- Connects two neighbouring cells of a 48 V battery in series and gives a thin measuring lead its connection.
- Datum: midway between the two poles, level with their tops. The poles are plain aluminium discs, 18 mm in diameter, at x = ±24.9 mm. Each has a 3 mm dimple at its centre, by which a camera can find it.
- The cells' metal cans lie 3 mm below the datum, and neighbouring cans differ in voltage.
- The measuring lead ends in an M3 ring. Ring and lock washer are 1.55 mm thick together, under an M3 x 6 screw put in from above.
- Current: 100 A continuously, 150 A for five seconds.
- The cells swell with age, and their poles shift slightly against each other.
- Insulating ribs leave a room of 98 x 34.5 mm around each connection.
- 42,000 a year, in dry air at up to 40 °C outside the case.

With 42,000 a year and plain aluminium poles, a stamped aluminium bar welded by laser is the obvious joint: no power joint can loosen, and a progressive die pays. Soft, pure 1350 conducts well and takes the bends. It stays bare for the weld.

The bar is 30 x 2 mm. Its narrowest place between the poles is the 4.2 mm hole in the middle, where 100 A / (25.8 x 2 mm²) = 1.9 A/mm².

A hump 4 mm high lies between the poles. It flexes when they shift, which spares the welds. It also makes room for the M3 nut clinched into the middle hole. On a flat bar the 6 mm screw would end only about 0.5 mm above the cans; on the hump it stays 4.5 mm clear.

The flat feet begin 2 mm before the pole's edge and run 5 mm past it, so the whole pole is covered for welding. A 4 mm hole over each dimple lets the welder's camera see it. The overall length is 77.8 mm, with 3 mm corners.

CAD program (build123d, mm):

```python
"""Busbar."""

import math
from build123d import *

CLINCH = {3: (4.2, 6.3, 1.5), 4: (5.4, 7.9, 2), 5: (6.4, 8.7, 2), 6: (8.7, 11, 4)}  # shank, body, height
CLINCH_HOLE = {d: sizes[0] for d, sizes in CLINCH.items()}
SHEET_T = 1.2  # default of folded(); the busbar has BUSBAR_T
BEND_R = 1.2
CELL_T = 47.8
PAD_GAP = 2
CELL_PITCH = CELL_T + PAD_GAP
BUSBAR_W, BUSBAR_T, BUSBAR_R, BUSBAR_END, BUSBAR_CORNER, SIGHT_HOLE = 30, 2, 3, 14, 3, 4
BUSBAR_L = CELL_PITCH + 2 * BUSBAR_END
HUMP_H, HUMP_TOP, HUMP_ANGLE = 4, 16, 45


def folded(plane, points, t=SHEET_T, r=BEND_R):
    """Section of a bent sheet along its middle line."""
    with BuildSketch(plane) as section:
        with BuildLine():
            FilletPolyline(*points, radius=r + t / 2)
        trace(line_width=t)
    return section.sketch


def both_sides(half):
    """A symmetric line from its right half, which runs from the middle outward."""
    return [(-u, v) for u, v in reversed(half)] + half


low, high = BUSBAR_T / 2, HUMP_H + BUSBAR_T / 2
foot = HUMP_TOP / 2 + HUMP_H / math.tan(math.radians(HUMP_ANGLE))
with BuildPart() as busbar:
    line = both_sides([(HUMP_TOP / 2, high), (foot, low), (BUSBAR_L / 2, low)])
    extrude(folded(Plane.XZ, line, BUSBAR_T, BUSBAR_R), BUSBAR_W / 2, both=True)
    fillet(busbar.edges().filter_by(Axis.Z).filter_by(lambda e: abs(e.center().X) > CELL_PITCH / 2), BUSBAR_CORNER)
    with GridLocations(CELL_PITCH, 0, 2, 1):
        Hole(SIGHT_HOLE / 2)
    Hole(CLINCH_HOLE[3] / 2)

result = busbar.part
```
